- Cross-member of the small frame that tilts a truck's forks. It keeps two upright steel cheeks square to each other.
- Inner faces of the cheeks: 318 mm apart. The cheeks can be welded to.
- Datum: the lower shaft's axis for heights, the cheeks' front edges for depth.
- The fork frame slides past 5 mm in front of those edges.
- A cylinder's head begins 18 mm behind them. It is bolted against one cheek's inner face, from 88 to 156 mm up.
- Free height: from 35 mm to 190 mm. Shaft below, moving cables above.
- Load: the cylinder pushes one cheek sideways with up to 39 kN, 122 mm above the lower shaft.
- 200 a year, indoors.

The side push tries to fold the two cheeks over like a parallelogram. Its moment is 39 kN × 122 mm = 4.8 kN m. Only a member that is tall in the plane of that folding resists it well, and the free space is tall and thin anyway.

So the tie is a flat bar on edge: 318 mm long, 120 high and 15 thick, sawn from S355 and welded to both cheeks. Its modulus is 15 × 120² / 6 = 36,000 mm³. If one end had to take the whole moment the stress would be 133 MPa.

Set flush with the cheeks' front edges, 15 mm of thickness leaves 3 mm to the cylinder's head and the full 5 to the fork frame. Placed from 50 to 170 mm up, it clears shaft and cables. Stock bar comes in this section, so two saw cuts and a bevel on each end make the part, with no holes.

Square ends can't be welded strongly enough: the flush front gives no corner for a fillet, and beside the cylinder's head there is room for only a 3 mm one behind, which alone would see about 950 MPa. So both ends have a 12 mm bevel at 45° along their front edge, to be filled with weld and ground flush; 10 mm of sound throat brings the stress to 200 MPa.

CAD program (build123d, mm):

```python
"""Tilt tie, drawn lying on its front face: y runs up the cheeks and z to the rear.

Origin: the middle of the front face, 110 mm above the lower shaft's axis.
"""

from build123d import *

LEG_IN = 440
ROLLER = (45, 107.7, 30)
REACH_ROLLER = (55, 123, 38)
CHANNEL_T = 16
WEB_GAP = 3.5
REACH_COLLAR = 2.5
MAST_COLLAR = 20.5
CARRIAGE_COLLAR = 4.5
REACH_T = 20
REACH_Y = LEG_IN - CHANNEL_T - WEB_GAP - REACH_ROLLER[2] - REACH_COLLAR - REACH_T
FOOT_T = 20
FOOT_SHIM = 2
MAST_Y = REACH_Y - FOOT_SHIM - FOOT_T
INNER_Y = MAST_Y - CHANNEL_T - WEB_GAP - ROLLER[2] - MAST_COLLAR
CARRIAGE_Y = INNER_Y - CHANNEL_T - WEB_GAP - ROLLER[2] - CARRIAGE_COLLAR - 25
CHEEK_Y = CARRIAGE_Y - 30
TILT_TIE = (15, 120, 860)
WELD_BEVEL = 12  # at 45 degrees; filled with weld and ground flush

length = 2 * CHEEK_Y
width = TILT_TIE[1]
thickness = TILT_TIE[0]

with BuildPart() as piece:
    with BuildSketch():
        Rectangle(length, width)
    extrude(amount=thickness)
    chamfer(piece.edges().filter_by(Axis.Y).group_by(Axis.Z)[0], WELD_BEVEL)  # the front edge of each end

result = piece.part
```
